When a crew opens the cable bay doors, nothing live may be within reach. This panel closes the top strip of the wall between cable bay and high-voltage bay, one at each end of the cabinet: 300 a year.

Heights are above the pad, widths from the cabinet's middle.

- Opening: 1,316 to 1,458 high. The panel below has a 36 mm flange toward the cable bay.
- Corner posts: 50 wide, centred at ±924, tapped M6 at 1,360.
- Shell walls: ±957.
- Tie lugs: on the posts at ±939 to ±949, 1,401 to 1,441 high, standing 45 mm out into the cable bay. Their bolt heads reach in to ±928.5, with 37 mm washers that may sit 5 mm off centre. The panel must pull straight off past them.
- A channel brace, 63 high and ±889 long, is joined to its back from 1,317 up.

It carries only its own weight and a push by hand. Outdoor cabinet, damp, -30 to 40 °C.

The strip is nearly 1.9 m long and has to be a solid barrier that pulls straight off past the ties. I make it a shallow pan of 3 mm mild steel, laser cut, bent and painted after the brace is welded on.

- **Size:** 1,898 x 141.5 mm. That covers both posts to their outer edges, stays 957 - 949 = 8 mm off each shell wall, and leaves 0.5 mm to the panel below.
- **Flanges:** all four edges turn 36 mm toward the cable bay. They stiffen the sheet, and beside the lower panel's flange they turn the seam into a slot about 30 mm deep.
- **Screws:** one 8 mm hole at each post is enough, because flanges and brace carry the span between them.
- **Notches:** each end is cut 27 mm in and 50 mm high round the tie. A washer 5 mm off centre needs 37 + 2 x 5 = 47 mm. The post stands behind the whole notch, so it opens no way into the live bay.

CAD program (CadQuery, mm):

```python
"""Top panel.

The origin is on its back face, in the cabinet's middle and 1,387 above the pad; y is up, and z points toward the cable bay.
"""

import cadquery as cq

SHEET = 3
HEADER_H, EAVES = 75, 1524
HEADER_Z = EAVES - HEADER_H
WALL_RAIL_H = 50
WALL_RAIL_Z = HEADER_Z - SHEET - WALL_RAIL_H / 2
BAY_TOP = 1458
POST = (76, 50)
POST_Y = 924
POST_BACK = POST_Y + POST[1] / 2
TIE_LUG = (45, 10, 40)
TIE_PLAY = 5
PANEL_DEPTH, PANEL_GAP = 36, 0.5
TOP_PANEL = (1316, BAY_TOP)
PANEL_SCREW = 1360
PANEL_THREAD = 6


def folded(plane, a, depth, t, r):
    """The section of a sheet t thick, 2 * a wide, with both edges folded up at inside radius r."""
    bend = t + r
    return (
        cq.Workplane(plane)
        .moveTo(-a, depth)
        .lineTo(-a, bend)
        .tangentArcPoint((bend, -bend))
        .lineTo(a - bend, 0)
        .tangentArcPoint((bend, bend))
        .lineTo(a, depth)
        .lineTo(a - t, depth)
        .lineTo(a - t, bend)
        .tangentArcPoint((-r, -r))
        .lineTo(bend - a, t)
        .tangentArcPoint((-r, r))
        .lineTo(t - a, depth)
        .close()
    )


def pan(length, width, depth, t):
    """A sheet on z = 0 with its four edges folded up, relieved at the corners."""
    bend = 2 * t
    body = cq.Workplane("XY")
    for plane, a, b in (("XZ", length / 2, width / 2), ("YZ", width / 2, length / 2)):
        sheet = folded(plane, a, depth, t, t).extrude(b - bend - 0.5, both=True)
        flanges = (
            cq.Workplane(plane)
            .pushPoints([(s * (a - t / 2), (bend + 0.5 + depth) / 2) for s in (-1, 1)])
            .rect(t, depth - bend - 0.5)
            .extrude(b - t - 0.3, both=True)
        )
        body = body.union(sheet).union(flanges)
    return body


mid = sum(TOP_PANEL) / 2

screw_holes = (
    cq.Workplane("XY")
    .pushPoints([(s * POST_Y, PANEL_SCREW - mid) for s in (-1, 1)])
    .circle((PANEL_THREAD + 2) / 2)
    .extrude(SHEET)
)

# the panel comes off past the ties and their bolts
tie_windows = (
    cq.Workplane("XY")
    .pushPoints([(s * POST_BACK, WALL_RAIL_Z - mid) for s in (-1, 1)])
    .rect(POST[1] + 4, TIE_LUG[2] + 2 * TIE_PLAY)
    .extrude(PANEL_DEPTH)
    .edges("|Z")
    .fillet(2)
)

result = (
    pan(2 * POST_BACK, TOP_PANEL[1] - TOP_PANEL[0] - PANEL_GAP, PANEL_DEPTH, SHEET)
    .cut(screw_holes)
    .cut(tie_windows)
)
```
